I need the corner upright for a machine's base frame. It joins two horizontal rails of 80 x 80 x 8 mm steel tube, one above the other. Taking the lower rail's top as zero, the upper rail's underside is at 341 mm. The upright stands flush with the rails' ends and sides. A lighter 40 mm square steel rail butts against one face, from 180 to 220 mm up, with its middle 12 mm outside the upright's.

The machine weighs 1,100 kg and may rock on two diagonal corners, so count on 5.4 kN down one upright. A gantry also shakes the frame sideways, with about 0.33 kN at each corner. It stands in a dry factory. The frame must be stiff and must never come loose. We need 240 a year.

The frame must never work loose, so I weld the upright between the rails. The same 80 x 80 x 8 mm S235 tube lets two of its walls line up with the rails' walls, and one stock size serves all three. It is sawn square to 341 mm and needs no end plates. Those two walls meet the rails over their 12 mm corner radii, where the gap opens from 0.7 mm inside to 12 mm outside, so a groove weld must fill it.

Strength isn't the question: 5,400 N over about 2,190 mm² is 2.5 MPa. Stiffness is, and with both ends held the tube gives 12 × 210,000 × 1.86 × 10⁶ / 341³ = 118 kN/mm sideways in bending. So short a tube also gives in shear, where the two walls along the push, about 1,100 mm², give 81,000 × 1,100 / 341 = 261 kN/mm. Together that makes 81 kN/mm. The 0.33 kN shake moves it about 0.004 mm, so the rails and joints will govern.

Welding closes both ends. One 6.6 mm hole through a single wall, 80 mm from the bottom, lets the heated air out; without it the air would blow through the last of the weld.

CAD program (FreeCAD, mm):

```python
"""Leg. z is the height above the floor; the lower rail's top, the brief's zero, is at z = 220."""

import FreeCAD as App
import Part
from FreeCAD import Vector

EAST = Vector(1, 0, 0)

DECK_Z = 662
DECK_T = 19
SHIM = 2
TUBE = 80
TUBE_WALL = 8
BASE_Z = (140, DECK_Z - DECK_T - SHIM)


def bar(span, side, r):
    """An upright square bar on the z axis, with its long edges rounded."""
    low, high = span
    box = Part.makeBox(side, side, high - low, Vector(-side / 2, -side / 2, low))
    return box.makeFillet(r, [e for e in box.Edges if e.BoundBox.ZLength > 1])


def tube(span, side=TUBE, wall=TUBE_WALL):
    return bar(span, side, 1.5 * wall).cut(bar(span, side - 2 * wall, 0.5 * wall))


leg = tube((BASE_Z[0] + TUBE, BASE_Z[1] - TUBE))
leg = leg.cut(Part.makeCylinder(6.6 / 2, TUBE_WALL + 2, Vector(-TUBE / 2 - 1, 0, 300), EAST))  # vent for welding

result = leg
Part.show(result)
```
